This is the upper shell of a small survey boat, bonded to an ASA hull along a flange at z 220 (z from the skeg soles, x from the aft edge of the rub rail, 3 mm behind the flange, y to port). The flange outline is the hull's, 994 x 644 mm. We make 200 a year and can't laminate.

A lid of 440 x 274 with its seal on, from x 113 to 553, closes on the seal's foot, which is 7 wide and starts 3 inside that outline. The lid's screws go into four lugs bonded under the land; they stand into the opening and leave 171 between them at x 248. An instrument plate of 152 x 166, with units up to z 204, must go in under it. Spray must not run in when the lid is off.

Fittings that need level seats: M22 sockets at (76, ±68, 271), aerial sockets at (718, ±130, 254) with a 16 body and four M3 screws on an 18.26 square, bow handle screws M5 at (777, ±60, 258), M12 at (135, -186, 242) and (600, 0, 278). The aerial and bow handle screws go into threaded inserts and nuts in a beam bonded under the foredeck. On the sides at z 260: M19 at x 246 and 428, and M12 at x 468 to starboard. A stern handle, M5 at 120 pitch, goes on the aft wall at z 248.

Like any shell this size at 200 a year without laminating, it is formed over a plug: 3 mm ASA, trimmed on the router and drilled in a jig. ASA also bonds to the hull's flange.

A raised house carries the hatch. Its level land is at z 287, 67 mm above the seam, which leaves height for the instruments. Inside the land a coaming rises another 11 mm, so water on the land does not run straight in. The opening is about 376 x 210 mm and passes the 152 x 166 plate flat, with 5 mm to spare in all between the lugs.

The house sides lean about 16 degrees, which frees the shell from the plug and gives the switches and lamps a flat wall. The upper surfaces slope, so each upright fitting gets its own level pad, formed in with the shell.

Panel holes are 0.3 mm over their threads. The aerial holes are looser, 16.4 mm for the bodies and 3.6 mm for the M3 screws, so that both sockets can follow the threads beneath them.

CAD program (CadQuery, mm):

```python
"""Deck."""

import math
import cadquery as cq

SIDES = (1, -1)  # port, starboard
WALL = 3
BASE_T = 20  # base of the plugs that the shells are formed over
SHEER_Z = 220
LAND_Z = 287
COAMING_Z = 298
RIM = 3
HULL_INSET = 13
OPENING_INSET = 32  # hatch opening inside the seal's outline
SHEER = [(0, 0), (0, 60), (0, 115), (0, 158), (0, 192), (24, 212), (95, 214), (130, 275), (170, 336), (270, 316), (370, 302),
         (430, 240), (500, 197), (620, 190), (760, 172), (880, 136), (965, 82), (1017, 0)]
SHOULDER_Z = [231] * 6 + [232, 233, 234, 234, 234, 235, 238, 242, 244, 246, 243, 239]
HOUSE_AFT = ((29, 235), (36, 264))  # x, z at the foot and top of the deck house's aft wall
HOUSE_SIDE = ((165, 243), (154, 281))  # y, z at the foot and top of its sides
HOUSE_FOOT = [*((HOUSE_AFT[0][0], y, HOUSE_AFT[0][1]) for y in (0, 50, 92, 125)), (31, 150, 236), (50, 165, 239), (105, 165, 242),
              *((x, *HOUSE_SIDE[0]) for x in (150, 200, 290, 405, 476, 514)), (595, 135, 257), (690, 90, 260), (765, 55, 256), (810, 26, 255), (825, 0, 255)]
HOUSE_TOP = [*((HOUSE_AFT[1][0], y, HOUSE_AFT[1][1]) for y in (0, 46, 86, 116)), (39, 142, 262), (58, 156, 264), (110, 156, 274),
             *((x, *HOUSE_SIDE[1]) for x in (150, 200, 290, 405, 470, 500)), (538, 118, 277), (568, 84, 277), (585, 53, 277), (592, 26, 277), (594, 0, 277)]
PLINTH_Z = [271, 271, 271, 272, 276, 280] + [283] * 7 + [282] * 5
HATCH = [(113, 0), (113, 35), (113, 65), (115, 95), (127, 119), (148, 131), (172, 135), (198, 137), (235, 137), (300, 137), (365, 136),
         (425, 132), (470, 121), (505, 101), (530, 76), (545, 49), (552, 23), (553, 0)]
PANEL_PLAY = 0.3
STEMS = {"Thruster socket": 22, "Whip socket": 12, "Switch": 19, "Lamp": 19, "Charge socket": 12, "Breather": 12}  # thread
ANTENNA_AT = (718, 130, 254)
N_HOLES = (18.26, 18.26)
N_SCREW_HOLE, N_BODY_HOLE = 3.6, 16.4  # in the deck: ISO 273 coarse for M3, and room for each socket to follow its inserts
WHIP_AT = (135, -186, 242)
SOCKET_AT = (76, 68, 271)
PLUG_HEADING = 150
SWITCH_X = 246
LAMP_X = 428
CHARGE_X = 468
SIDE_FITTING_Z = 260
BREATHER_AT = (600, 0, 278)
BOW_HANDLE_AT = (777, 0, 258)
HANDLE_SPAN = 120
STERN_HANDLE_Z = 248


def sided(point, side):
    return (point[0], side * point[1], *point[2:])


def on_house_side(x, side):
    (y0, z0), (y1, z1) = HOUSE_SIDE
    point = (x, side * (y0 + (y1 - y0) * (SIDE_FITTING_Z - z0) / (z1 - z0)), SIDE_FITTING_Z)
    return cq.Location(cq.Plane(point, normal=(0, side * (z1 - z0), y0 - y1)))


def on_house_aft(z):
    (x0, z0), (x1, z1) = HOUSE_AFT
    point = (x0 + (x1 - x0) * (z - z0) / (z1 - z0), 0, z)
    return cq.Location(cq.Plane(point, xDir=(x1 - x0, 0, z1 - z0), normal=(z0 - z1, 0, x1 - x0)))


def corners(size):
    return [(i * size[0] / 2, j * size[1] / 2, 0) for i in (-1, 1) for j in SIDES]


SOCKETS = [cq.Location(sided(SOCKET_AT, side), (0, 0, side * PLUG_HEADING)) for side in SIDES]
ANTENNAS = [cq.Location(sided(ANTENNA_AT, side)) for side in SIDES]
ANTENNA_SCREWS = [place * cq.Location(p) for place in ANTENNAS for p in corners(N_HOLES)]
SWITCHES, LAMPS = ([on_house_side(x, side) for side in SIDES] for x in (SWITCH_X, LAMP_X))
CHARGE, STERN_HANDLE = on_house_side(CHARGE_X, -1), on_house_aft(STERN_HANDLE_Z)
HANDLE_FEET = [handle * cq.Location((0, side * HANDLE_SPAN / 2, 0))
               for handle in (cq.Location(BOW_HANDLE_AT), STERN_HANDLE) for side in SIDES]
WHIP, BREATHER = cq.Location(WHIP_AT), cq.Location(BREATHER_AT)
FITTINGS = [("Thruster socket", SOCKETS), ("Switch", SWITCHES), ("Lamp", LAMPS), ("Charge socket", [CHARGE]),
            ("Whip socket", [WHIP]), ("Breather", [BREATHER])]


def deck_holes():
    """Place and diameter of each hole in the deck."""
    bolts = [(place, d) for places, d in ((HANDLE_FEET, 5.5), (ANTENNAS, N_BODY_HOLE), (ANTENNA_SCREWS, N_SCREW_HOLE)) for place in places]
    return [(place, STEMS[name] + PANEL_PLAY) for name, places in FITTINGS for place in places] + bolts


def line(half):
    """Poles of a closed cubic spline: the half mirrored, with a pole added between each two."""
    poles = [cq.Vector(p) for p in half] + [cq.Vector(sided(p, -1)) for p in half[-2:0:-1]]
    return [q for a, b, c in zip(poles[-1:] + poles, poles, poles[1:] + poles[:1]) for q in ((a + b * 6 + c) * (1 / 8), (b + c) * 0.5)]


def tangents(poles):
    return [(c - a).normalized() for a, c in zip(poles[-1:] + poles, poles[1:] + poles[:1])]


def level(plan, z, inset=0):
    """A plan outline at one height, or at a list of heights, moved in by inset."""
    heights = z if isinstance(z, list) else [z] * len(plan)
    return [p + cq.Vector(t.y, -t.x, 0) * inset for p, t in zip(line([(*p, h) for p, h in zip(plan, heights)]), tangents(line(plan)))]


def stretches(poles, count=8):
    """The closed uniform cubic spline of these poles, in a few edges."""
    cuts = [round(k * len(poles) / count) for k in range(count + 1)]
    around = list(zip(poles[-1:] + poles, poles, poles[1:] + poles[:1]))
    around.append(around[0])
    knots = [(a + b * 4 + c) * (1 / 6) for a, b, c in around]
    slopes = [(c - a) * 0.5 for a, _, c in around]
    return [cq.Edge.makeSpline(knots[a:b + 1], tangents=[slopes[a], slopes[b]], parameters=[float(k) for k in range(b - a + 1)], scale=False)
            for a, b in zip(cuts, cuts[1:])]


def closed(poles):
    return cq.Wire.assembleEdges(stretches(poles))


def blend(knuckle, along, back, on, steps=6):
    """Points and slopes at even steps along the parabola that rounds a knuckle; neither leg gets four times as wide as the other."""
    start, end = (knuckle + leg * (1 / math.hypot(1, leg.cross(along).Length / other.cross(along).Length / 4))
                  for leg, other in ((back, on), (on, back)))

    def slope(t):
        return (knuckle - start) * (1 - t) + (end - knuckle) * t

    run = [0]
    for k in range(12):
        run.append(run[-1] + slope((k + 0.5) / 12).Length)
    points = []
    for k in range(steps + 1):
        s = run[-1] * k / steps
        i = min(sum(r <= s for r in run), 12) - 1
        t = (i + (s - run[i]) / (run[i + 1] - run[i])) / 12
        points.append((start * (1 - t) ** 2 + knuckle * (2 * t * (1 - t)) + end * (t * t), slope(t)))
    return points


def skin(lines, blends, wall):
    """A solid lofted through closed lines, from the flange's edge to the flat end, on a base behind the flange. Each knuckle is
    rounded over the given shares of the panels before and after it. wall moves the surface inward, and squares the base."""
    bands = []
    for before, knuckle, after, (f, g) in zip(lines, lines[1:], lines[2:], blends):
        rows = zip(*(blend(p, t, (a - p) * f, (b - p) * g) for a, p, b, t in zip(before, knuckle, after, tangents(knuckle))))
        bands.append([[p + t.cross(slope).normalized() * wall for (p, slope), t in zip(row, tangents([p for p, _ in row]))] for row in rows])
    edge = closed(lines[0])
    if wall:
        box = edge.BoundingBox()
        edge = (cq.Workplane("XY", origin=(round(box.center.x), 0, lines[0][0].z - wall))
                .rect(round(box.xlen) + 6, round(box.ylen) + 6).val())
    base = cq.Solid.extrudeLinear(cq.Face.makeFromWires(edge), cq.Vector(0, 0, -BASE_T))
    faces = [*cq.Workplane(obj=base).faces("not >Z").vals(),
             cq.Face.makeFromWires(edge, [closed(bands[0][0])]), cq.Face.makeFromWires(closed(bands[-1][-1]))]
    panels = [[[p + (q - p) * (k / 4) for p, q in zip(a[-1], b[0])] for k in range(5)] for a, b in zip(bands, bands[1:])]
    for rows in bands + panels:
        loft = cq.Solid.makeLoft([closed(poles) for poles in rows])
        faces += [face for face in loft.Faces() if face.geomType() != "PLANE"]  # without the flat ends
    return cq.Solid.makeSolid(cq.Shell.makeShell(faces)).fix()


def deck_loft(wall):
    lines = [level(SHEER, SHEER_Z + WALL, RIM), level(SHEER, SHEER_Z + WALL, HULL_INSET), level(SHEER, SHOULDER_Z, 17), line(HOUSE_FOOT), line(HOUSE_TOP),
             level(HATCH, PLINTH_Z, -8), level(HATCH, LAND_Z, -2), level(HATCH, LAND_Z, 18), level(HATCH, COAMING_Z, 21), level(HATCH, COAMING_Z, 31)]
    return skin(lines, [(0.3, 0.28), (0.64, 0.55), (0.35, 0.12), (0.26, 0.6), (0.2, 0.4), (0.45, 0.25), (0.15, 0.3), (0.62, 0.7)], wall)


def deck_skin(wall=0):
    pads = []
    for places, radius in ((SOCKETS, 15), (HANDLE_FEET[:2], 15), ([WHIP, BREATHER], 10)):
        pads += [seat_pad(radius, wall).moved(place) for place in places]
    pads += [seat_pad(16, wall, 7, 22, 19).moved(place) for place in ANTENNAS]
    return cq.Workplane(obj=deck_loft(wall)).union(cq.Compound.makeCompound(pads))


def seat_pad(radius, wall, edge=10, draft=45, depth=18):
    """A level seat, formed in a sloping shell."""
    lean, r = math.radians(draft), edge - wall
    knee = (radius + r * math.cos(lean), r * math.sin(lean) - edge)
    half = (lean + math.pi / 2) / 2
    return (
        cq.Workplane("XZ")
        .moveTo(0, -depth)
        .lineTo(0, -wall)
        .lineTo(radius, -wall)
        .threePointArc((radius + r * math.cos(half), r * math.sin(half) - edge), knee)
        .lineTo(knee[0] + (depth + knee[1]) * math.tan(lean), -depth)
        .close()
        .revolve(360, (0, 0, 0), (0, 1, 0))
        .val()
    )


opening = cq.Solid.extrudeLinear(cq.Face.makeFromWires(closed(level(HATCH, LAND_Z, OPENING_INSET))), cq.Vector(0, 0, 20))
holes = [cq.Solid.makeCylinder(d / 2, WALL + 4, cq.Vector(0, 0, -WALL - 2)).moved(place) for place, d in deck_holes()]

result = deck_skin().cut(deck_skin(WALL)).cut(opening).cut(cq.Compound.makeCompound(holes))
```
